At the bow of an underwater vehicle, a 15 mm plastic instrument shelf needs a stiff link along each side to the frame, two a year in all. Measured forward from the cross frame's face, the link takes one M6 screw end-on from that frame, reaching 22 mm in, three M6 x 20 screws with 12 x 1.6 mm washers down into the shelf's threads at 47, 122 and 155 mm, and one M6 screw sideways from the side plate at 177 mm, reaching 12 mm in; the end and side screws lie 7.5 mm above the shelf, and the end and shelf screws run 11 mm in from the side plate. Each link carries up to 80 N when the vehicle is craned out of salt water, and the shelf ends at 190 mm.

The link has to accept screws from three directions, so a solid bar is simpler than an angle. I rout it from 15 mm HDPE, 22 mm wide and 190 long, which neither corrodes nor weighs anything in water.

The screws from the frame and side plate lie at half the bar's thickness. The end screw pulls on a barrel nut 16 mm in, because a thread along the bar would hold less well in plastic. The side screw has a thread across the full width.

The shelf screws sit in 13 mm counterbores, 8.6 deep, which hide head and washer. That leaves 6.4 mm under the washer and 12 mm of screw in the shelf.

As a beam held at both ends, the bar sees 80 × 177 / 4 = 3,540 N mm. Even through a counterbore the stress stays under 10 MPa, well below HDPE's yield of about 25.

CAD program (OpenSCAD, mm):

```openscad
// Shelf rail. Forward is -x: the cross frame's face is at x = -315, the shelf's top at z = 0, the bar's centre line at y = 0.

$fn = 96;
eps = 0.01;

CLEAR_6 = 6.6;
PLATE = 15;
BAY = 300;
SEAT_D = 13;
SEAT_DEPTH = 8.6;
// edge screws pull on barrel nuts in blind pockets
EDGE_HOLE = 26;
BARREL = [10, 13];
BARREL_FROM = 16;
SHELF_FRONT = -505;
RAIL_W = 22;
RAIL_SCREWS = [-470, -437, -362];
RAIL_NOSE = -492;

module rectangle(x0, x1, y0, y1, r) {
    offset(r = r) offset(delta = -r)
        translate([x0, y0]) square([x1 - x0, y1 - y0]);
}

// Goes down from z = 0.
module bore(d, depth) {
    translate([0, 0, -depth]) cylinder(d = d, h = depth + eps);
}

BARREL_DEPTH = (PLATE + BARREL[1]) / 2;

// Holes in a plate's edge for a screw along x; the pocket of the barrel nut opens on the face that is out of sight.
module edge_joint(x) {
    translate([x, 0, PLATE / 2]) rotate([0, 90, 0]) bore(CLEAR_6, EDGE_HOLE);
    translate([x - BARREL_FROM, 0, 0]) rotate([180, 0, 0]) bore(BARREL[0], BARREL_DEPTH);
}

RAIL_END = -BAY - PLATE;
RAIL_CROSS = [RAIL_NOSE, RAIL_W / 2, PLATE / 2];

module rail() {
    difference() {
        linear_extrude(PLATE)
            rectangle(SHELF_FRONT, RAIL_END, -RAIL_W / 2, RAIL_W / 2, 2);
        for (x = RAIL_SCREWS) translate([x, 0, PLATE]) {
            bore(CLEAR_6, PLATE + eps);
            bore(SEAT_D, SEAT_DEPTH);
        }
        translate(RAIL_CROSS) rotate([-90, 0, 0]) bore(6, RAIL_W + eps);
        edge_joint(RAIL_END);
    }
}

rail();
```
